Oil is drained and sampled low on one end of a transformer tank. This part is the fixed half of that valve. Distances are outward from the tank plate's outer face.

- Tank plate: 5 mm thick, with a 24.5 mm hole.
- Spindle: M20 × 1.5, its thread from 24 to 42 mm when shut. Its 45° cone grows from 8 mm diameter at 8 mm to 14 mm at 11 mm, then a 14 mm neck follows with a 5 mm cross port at 17.5 mm. It opens by three turns, 4.5 mm.
- Cap: M32 × 1.5 inside, with its rim at 20 mm. It squeezes a flat ring, 28.8 × 42 mm, from 2.5 to 2 mm.

Cap and spindle are tightened with about 10 N m. The oil stands at up to 0.25 bar and must not leak past either. Fins overhang, 47 mm above the axis. Outdoors, -25 to 40 °C; 1,000 a year.

All the faces that seal or guide lie on one axis, so the body is turned from S235 bar, which welds well to the tank.

**Tank side.** A 24 mm spigot, 5 mm long, centres it in the plate and ends flush inside. A 44 mm flange covers the hole and takes the weld.

**Valve.** A 10 mm bore ends 10 mm out in a 1 mm chamfer at 45°, the seat for the spindle's cone. Beyond it a chamber 21 mm across and 12 mm long leaves 3.5 mm round the neck for oil to reach the port. It is wider than the M20 thread, so the threading tool can run out there. The thread fills the last 20 mm, and about 12 mm still hold the spindle when open.

**Cap side.** The flange's front, at 18 mm, carries the seal. A groove 2 mm wide and 29.6 mm across ends the M32 thread, and the seal grips in it. The wall is thinnest there, 4.3 mm.

Threads are masked for painting.

The part in build123d (millimetres):

```python
"""Drain body."""

from build123d import *

LARGE_THREAD = 32  # the oil fittings: M32 x 1.5 and M20 x 1.5
SMALL_THREAD = 20
RELIEF_W, RELIEF_DEPTH = 2, 1.2  # behind their outside threads
MOUTH = 0.5  # chamfer at the mouths of threads and bores
PAN_T = 5
DRAIN_SPIGOT = 24
DRAIN_SEAT = 10
DRAIN_SHOULDER = 18
DRAIN_L = 42
DRAIN_BORE = 10
DRAIN_CHAMBER_D, DRAIN_CHAMBER_L = 21, 12


def outline(points, plane=Plane.XY):
    """A closed sketch through the points; a third number rounds that corner."""
    with BuildSketch(plane) as sketch:
        with BuildLine():
            Polyline([point[:2] for point in points], close=True)
        make_face()
        for u, v, *radius in points:
            if radius:
                fillet(sketch.vertices().sort_by_distance((u, v, 0))[0], radius[0])
    return sketch.sketch


def disc(d, z0, z1, mode=Mode.ADD):
    """A cylinder on the z axis of the piece being built."""
    with Locations((0, 0, (z0 + z1) / 2)):
        Cylinder(d / 2, z1 - z0, mode=mode)


def bore(d, z0, z1):
    disc(d, z0, z1, Mode.SUBTRACT)


def groove(root_d, z, width):
    """A groove round the piece being built, from z upward."""
    revolve(outline([(root_d / 2, z), (2 * root_d, z), (2 * root_d, z + width), (root_d / 2, z + width)], Plane.XZ), mode=Mode.SUBTRACT)


def relief(thread_d, z):
    groove(thread_d - 2 * RELIEF_DEPTH, z, RELIEF_W)


def rims(piece, d, *heights):
    """The round edges of that diameter at those heights."""
    return [e for e in piece.edges().filter_by(GeomType.CIRCLE) if abs(e.radius - d / 2) < 1e-3 and any(abs(e.arc_center.Z - z) < 1e-3 for z in heights)]


flange_d = 44
with BuildPart() as piece:
    disc(DRAIN_SPIGOT, -PAN_T, 0)
    disc(flange_d, 0, DRAIN_SHOULDER)
    disc(LARGE_THREAD, DRAIN_SHOULDER, DRAIN_L)
    relief(LARGE_THREAD, DRAIN_SHOULDER)
    bore(DRAIN_BORE, -PAN_T, DRAIN_SEAT)
    bore(DRAIN_CHAMBER_D, DRAIN_SEAT, DRAIN_SEAT + DRAIN_CHAMBER_L)
    bore(SMALL_THREAD, DRAIN_SEAT, DRAIN_L)
    chamfer(rims(piece, DRAIN_BORE, DRAIN_SEAT) + rims(piece, LARGE_THREAD, DRAIN_L), 1)
    chamfer(rims(piece, SMALL_THREAD, DRAIN_L) + rims(piece, flange_d, DRAIN_SHOULDER) + rims(piece, DRAIN_SPIGOT, -PAN_T), MOUTH)

result = piece.part
```
